- Anchors two 4 mm leads beside the drive end of a positioning slide, so that a tug doesn't reach their connections.
- Measured from the housing's front face (x, toward the motor) and the screw axis (z).
- It mounts on a 1.52 mm plate on the housing's flat side, with two M2.5 screws at x 20, z 0.5 and z -5.5. That plate ends at x 28.
- An M3 screw head, 5.5 mm across, stands at x 13, z 5.
- The leads lie one above the other in a sleeve centred at z 3.1, from x 23.5 to 46, against the bracket's outer face.
- Two cable ties, 2.5 wide and 0.9 thick, go round sleeve and bracket at x 30 and 36.5.
- Behind them is the flat side of the housing and, from x 35, of the motor, whose socket begins at x 55.
- Gets wiped with alcohol and water; 300 a year.

The plate under the bracket already holds it 1.52 mm off the housing, so a flat piece is enough: the 0.9 mm ties pass behind it with 0.6 mm to spare. It is laser-cut from 1.9 mm stainless sheet, with no folds and no coating to wear under the ties.

The mounting end runs from x 16.5, clear of the M3 head, to x 27. From there a tail 8 mm high goes on to x 41 behind the sleeve, level with the leads, so the ties pull them flat against it. The last 3 mm of the tail widen by 1.2 mm above and below. Without this head a pull along the leads could draw the ties off the end.

Two screws 6 mm apart keep the bracket from turning when the leads are pulled up or down. The corners are rounded to spare the leads.

The part in build123d (millimetres):

```python
"""Cable bracket. y is the brief's z, up from the screw axis; z = 0 is the outer face, and z runs toward the housing."""

from build123d import *

CLEAR = {2: 2.2, 2.5: 2.9, 3: 3.4, 4: 4.5}
BRACKET_HOLES = [(20, 0.5), (20, -5.5)]
BRACKET_T = 1.9
SHEET_R = 1.5
BRACKET_FROM, BRACKET_TO, BRACKET_TOP, BRACKET_LOW, BRACKET_KNEE, BRACKET_TAIL = 16.5, 41, 7, -8.5, 27, -1
BRACKET_HEAD_L, BRACKET_HEAD_STEP = 3, 1.2  # keeps the ties on the tail

with BuildPart() as bracket:
    with BuildSketch() as outline:
        Polygon((BRACKET_FROM, BRACKET_LOW), (BRACKET_KNEE, BRACKET_LOW), (BRACKET_KNEE, BRACKET_TAIL), (BRACKET_TO, BRACKET_TAIL),
                (BRACKET_TO, BRACKET_TOP), (BRACKET_FROM, BRACKET_TOP), align=None)
        fillet(outline.vertices(), SHEET_R)
        with Locations((BRACKET_TO - BRACKET_HEAD_L / 2, (BRACKET_TOP + BRACKET_TAIL) / 2)):
            RectangleRounded(BRACKET_HEAD_L, BRACKET_TOP - BRACKET_TAIL + 2 * BRACKET_HEAD_STEP, 1)
        with Locations(*BRACKET_HOLES):
            Circle(CLEAR[2.5] / 2, mode=Mode.SUBTRACT)
    extrude(amount=BRACKET_T)

result = bracket.part
```
